Body of a vacuum rotary drive, between motor (rear, air) and chamber (front, vacuum). Stations in mm from its mounting face, forward positive.

- 0: block with 41 mm pilot bore, face O-ring, six M6x25 cap screws from behind on a 58.7 mm circle.
- 3 to 16: fixed tube, 37 mm pilot, M36x1. Inside, an M30x1 retainer seats at 16.
- −61 to 1: bearings, then magnetic seal poles with O-rings 28.7 mm across, all in a 28 mm bore; 540 N rearward.
- −103 to −87: 25.3 mm gear cup turns.
- −103: ring gear's front face, 38 mm, six M2.5 on 32.5 mm, true to the bearings within 0.02 mm.
- −119: adapter, 53.5 mm, pilot 40 mm, six M2.5 on 47 mm.
- Sensor 4 mm, radius 23.4, 330°, reaching −81.
- Gas collar 11.9 mm at −84, 180°, seated 25 mm from the axis.
- 8 N·m; 1 bar; 200 yearly.

One body carries gear, bearings and seal, so their alignment comes from machining and not from stacked joints. It is turned from 304, which is vacuum-tight, weldable for the gas collar, and non-magnetic: a magnetic wall would lead the seal's flux round the outside.

The rear is 53.5 mm across, like the adapter, and leaves 1.6 mm of wall or more outside its screw holes. Ahead of station −55 the body drops to 46 mm. The M6 heads reach in to 24.35 mm from the axis, so they clear this step by 1.35 mm; the large step would block them. The 42 mm of narrow length also lets each 31 mm screw in from the side.

A 23 mm shoulder, 6 mm thick, takes the 540 N. Between the M30 thread and the 28 mm bore, a taper from 28.9 mm eases the O-rings in. Flange, nose and seal bore are cut in one chucking, held on the step turned with the gear's seat.

The part in build123d (millimetres):

```python
"""Housing."""

import math
from build123d import *

SLIP = 0.03  # play of a pilot in its bore
CLEAR = {2.5: 2.9, 3: 3.4, 4: 4.5, 6: 6.6}
BLOCK_PLAY = 0.15
MAIN = (12, 28, 8, 17.1)
GEAR_AT = -103
GEAR_D = 38
GEAR_CIRCLE = 32.5
SMALL_THREAD = 6.6  # depth of the M2.5 tapped holes
MAIN_AT = -61
SPACER_LONG = 6
SPACER_BORE = 23
MAIN_FRONT = MAIN_AT + 2 * MAIN[2] + SPACER_LONG
END_POLE = 5
MID_POLE = 4
MAGNET_THICK = 3
MAGNETS = 4
POLES_AT = MAIN_FRONT + SPACER_LONG
MAGNETS_AT = [POLES_AT + END_POLE + k * (MAGNET_THICK + MID_POLE) for k in range(MAGNETS)]
POLES_END = MAGNETS_AT[-1] + MAGNET_THICK + END_POLE
SPRING_FITTED = 1
SPRING_SEAT = (25.4, 0.5)
RETAINER_AT = POLES_END - SPRING_SEAT[1] + SPRING_FITTED
RETAINER_D = 30
RETAINER_NOSE = 3
HOUSING_REAR, LARGE_D, SMALL_D, TAPER_AT = -119, 53.5, 46, (-60.5, -55)
FLANGE_D = 69.85
FLANGE_THICK = 12.7
FLANGE_CIRCLE = 58.7
RING_LINES, RING_LINE_D, RING_LINE_DEEP = (-112.9, -110.3), 2, 0.35
PILOT_D, PILOT_END, SPIGOT_D, SPIGOT_END, NOSE_THREAD, NOSE_END, NOSE_RELIEF = 41, 3, 37, 7, 36, 16, (34.4, 2)
ADAPTER_BORE, ADAPTER_CIRCLE, CUP_ROOM_D, GEAR_PILOT, SHOULDER = 40, 47, 27.5, 4, 6
RETAINER_RELIEF = (30.4, RETAINER_NOSE)
RETAINER_END, RETAINER_CORE, RING_LEAD_IN = NOSE_END - 1, 28.9, 1.5
HOUSING_OUTSIDE = [(LARGE_D, HOUSING_REAR, 0.3), (LARGE_D, TAPER_AT[0]), (SMALL_D, TAPER_AT[1]), (SMALL_D, -FLANGE_THICK), (FLANGE_D, -FLANGE_THICK, 0.5), (FLANGE_D, 0, 0.5),
                   (PILOT_D - BLOCK_PLAY, 0), (PILOT_D - BLOCK_PLAY, PILOT_END, 0.3), (SPIGOT_D - SLIP, PILOT_END), (SPIGOT_D - SLIP, SPIGOT_END - 0.5), (NOSE_THREAD, SPIGOT_END), (NOSE_THREAD, NOSE_END, 0.7)]
GEAR_BORE = [(ADAPTER_BORE + 1, HOUSING_REAR), (ADAPTER_BORE, HOUSING_REAR + 1.2), (ADAPTER_BORE, GEAR_AT - GEAR_PILOT), (GEAR_D, GEAR_AT - GEAR_PILOT, 0.4), (GEAR_D, GEAR_AT),
             (CUP_ROOM_D, GEAR_AT, 0.3), (CUP_ROOM_D, MAIN_AT - SHOULDER), (SPACER_BORE, MAIN_AT - SHOULDER)]
SEAL_BORE = [(SPACER_BORE, MAIN_AT), (MAIN[1], MAIN_AT), (MAIN[1], RETAINER_AT - RING_LEAD_IN), (RETAINER_CORE, RETAINER_AT), (RETAINER_D, RETAINER_AT), (RETAINER_D, RETAINER_END),
             (RETAINER_RELIEF[0], RETAINER_END + 0.2), (RETAINER_RELIEF[0], NOSE_END, 0.3)]
HOME_AT = -83
HOME_ANGLE = 330
HOME_PLAY = 0.1
HOME_R = 23.4
HOME_D = 4
HOME_END = HOME_AT + 2
HOME_X, HOME_Y = HOME_R * math.cos(math.radians(HOME_ANGLE)), HOME_R * math.sin(math.radians(HOME_ANGLE))
GAS_AT = -84
GAS_ANGLE = 180
GAS_SEAT = 25
GAS_BORE = 4.5
COLLAR_SEAT_D = 12
LOW = (Align.CENTER, Align.CENTER, Align.MIN)
HIGH = (Align.CENTER, Align.CENTER, Align.MAX)


def polar(r, angle):
    return r * math.cos(math.radians(angle)), r * math.sin(math.radians(angle))


def radial(angle, r, z, offset=0):
    """A plane that faces outward at that angle, r from the axis; its x runs along the axis."""
    out, across = Vector(*polar(1, angle)), Vector(*polar(1, angle + 90))
    return Plane(out * r + across * offset + Vector(0, 0, z), x_dir=(0, 0, 1), z_dir=out)


def chamfered(corners):
    """For each corner of a closed turned outline, its one or two points (diameter, z)."""
    spots = [Vector(d / 2, z) for d, z, *_ in corners]
    points = []
    for k, (here, corner) in enumerate(zip(spots, corners)):
        beside = (spots[k - 1], spots[(k + 1) % len(spots)])
        ends = [here + (other - here).normalized() * corner[2] for other in beside] if len(corner) > 2 else [here]
        points.append([(2 * end.X, end.Y) for end in ends])
    return points


def closed(outside, bore=()):
    """The corners all round a half section; a blind or missing bore closes on the axis."""
    bore = list(bore) or [(0, outside[0][1]), (0, outside[-1][1])]
    before = [(0, outside[0][1]), (0, bore[0][1])] if bore[0][1] > outside[0][1] else []
    after = [(0, bore[-1][1]), (0, outside[-1][1])] if bore[-1][1] < outside[-1][1] else []
    return list(outside) + (before + bore + after)[::-1]


def half_section(outside, bore=()):
    with BuildSketch(Plane.XZ) as section:
        Polygon(*[(d / 2, z) for pair in chamfered(closed(outside, bore)) for d, z in pair], align=None)
    return section.sketch


def band(d0, d1, z, wide):
    """The half section of a plain ring or groove."""
    return half_section([(max(d0, d1), z), (max(d0, d1), z + wide)], [(min(d0, d1), z), (min(d0, d1), z + wide)])


with BuildPart() as housing:
    revolve(half_section(HOUSING_OUTSIDE, GEAR_BORE + SEAL_BORE), axis=Axis.Z)
    revolve(band(NOSE_RELIEF[0], SPIGOT_D, SPIGOT_END, NOSE_RELIEF[1]), axis=Axis.Z, mode=Mode.SUBTRACT)
    revolve(band(MAIN[1], RETAINER_RELIEF[0], RETAINER_AT, RETAINER_RELIEF[1]), axis=Axis.Z, mode=Mode.SUBTRACT)
    with Locations(*[(0, 0, z) for z in RING_LINES]):
        Torus((LARGE_D + RING_LINE_D) / 2 - RING_LINE_DEEP, RING_LINE_D / 2, mode=Mode.SUBTRACT)
    with PolarLocations(FLANGE_CIRCLE / 2, 6):
        Cylinder(CLEAR[6] / 2, FLANGE_THICK, align=HIGH, mode=Mode.SUBTRACT)
    for z, circle in ((HOUSING_REAR, ADAPTER_CIRCLE), (GEAR_AT, GEAR_CIRCLE)):
        with Locations((0, 0, z)):
            with PolarLocations(circle / 2, 6):
                Cylinder(2.5 / 2, SMALL_THREAD, align=LOW, mode=Mode.SUBTRACT)
    with Locations((HOME_X, HOME_Y, HOUSING_REAR)):
        Cylinder((HOME_D + HOME_PLAY) / 2, HOME_END - HOUSING_REAR, align=LOW, mode=Mode.SUBTRACT)
    with Locations(radial(GAS_ANGLE, GAS_SEAT, GAS_AT)):
        Cylinder(COLLAR_SEAT_D / 2, GAS_SEAT, align=LOW, mode=Mode.SUBTRACT)
        Cylinder(GAS_BORE / 2, GAS_SEAT, align=HIGH, mode=Mode.SUBTRACT)

result = housing.part
```
